- Shows a fitter by eye when a robot's base axis stands at zero. It sits on the turning drum, above a fixed pointer on the base.
- Datum: the line through two tapped M4 holes in the drum, at ±21° from the zero direction. The drum's radius is 95 mm.
- The drum's lower edge is 9 mm below this line.
- A plug with a 7.6 mm head sits in the drum 11 mm above the line, 6.5° to one side of zero.
- The pointer is a triangle centred on zero, tip down. Its upper side is about 17 mm wide and lies 13 mm below the line.
- The mark must stay legible when wiped with oily cloths.
- Fine setting is done with a gauge; this mark only has to bring the axis within about a degree.
- 2,000 a year.

One degree at this radius is 1.7 mm, so a notch that the eye can centre over the pointer is accurate enough. It is 3 mm wide and 6 mm deep, and is cut into the lower edge, next to the pointer. A cut notch cannot be wiped off as a printed line can.

The plug's head leaves 7.2 mm above the screw line. I make the plate 14 mm high, centred on the line. When centred on its screws, it passes the head by 0.2 mm and stays 2 mm above the drum's edge.

The plate spans ±26°, which leaves about 8 mm from each hole to the end. It is 1 mm of 5052-H32, laser cut and then rolled to the drum's 95 mm radius, so it lies flat against it. The 4.5 mm holes give a little room to line the notch up before the screws are tightened.

The model, in CadQuery:

```python
"""Zero plate, drawn where it stands on the robot.

z runs up the base axis (axis 1) from the underside of the base; the line through the two screws is at z = 199.
The zero direction is the near side, -y, and the front is +x.
"""

import math
import cadquery as cq

CLEARANCE = {3: 3.4, 4: 4.5, 5: 5.5, 6: 6.6}
BASE_R = 95
MARK_ANGLE, MARK_HEIGHT, MARK_MIDDLE, MARK_SHEET, MARK_SCREW_ANGLE = 26, 14, 199, 1, 21  # zero plate of axis 1
MARK_NOTCH = (3, 6)


def polar(radius, angle):
    return radius * math.cos(math.radians(angle)), radius * math.sin(math.radians(angle))


def radial_plane(radius, angle, z):
    """On the drum's round wall, `angle` from the near side toward the front."""
    return cq.Plane(
        origin=(*polar(radius, angle - 90), z),
        xDir=(0, 0, 1),
        normal=(*polar(1, angle - 90), 0),
    )


def rolled_strip(radius, sheet, angle, height, middle):
    """A strip that lies round axis 1 on the near side."""
    return (
        cq.Workplane("XZ")
        .moveTo(radius + sheet / 2, middle)
        .rect(sheet, height)
        .revolve(2 * angle, (0, 0, 0), (0, 1, 0))
        .rotate((0, 0, 0), (0, 0, 1), -90 - angle)
    )


plate = rolled_strip(BASE_R, MARK_SHEET, MARK_ANGLE, MARK_HEIGHT, MARK_MIDDLE)

for side in (-1, 1):
    plate = plate.cut(
        cq.Workplane(radial_plane(BASE_R, side * MARK_SCREW_ANGLE, MARK_MIDDLE))
        .workplane(offset=-1)
        .circle(CLEARANCE[4] / 2)
        .extrude(MARK_SHEET + 2)
    )

notch = (
    cq.Workplane(radial_plane(BASE_R, 0, MARK_MIDDLE - MARK_HEIGHT / 2))
    .workplane(offset=-1)
    .rect(2 * MARK_NOTCH[1], MARK_NOTCH[0])
    .extrude(3)
    .edges("|Y")
    .fillet(1)
)

result = plate.cut(notch)
```
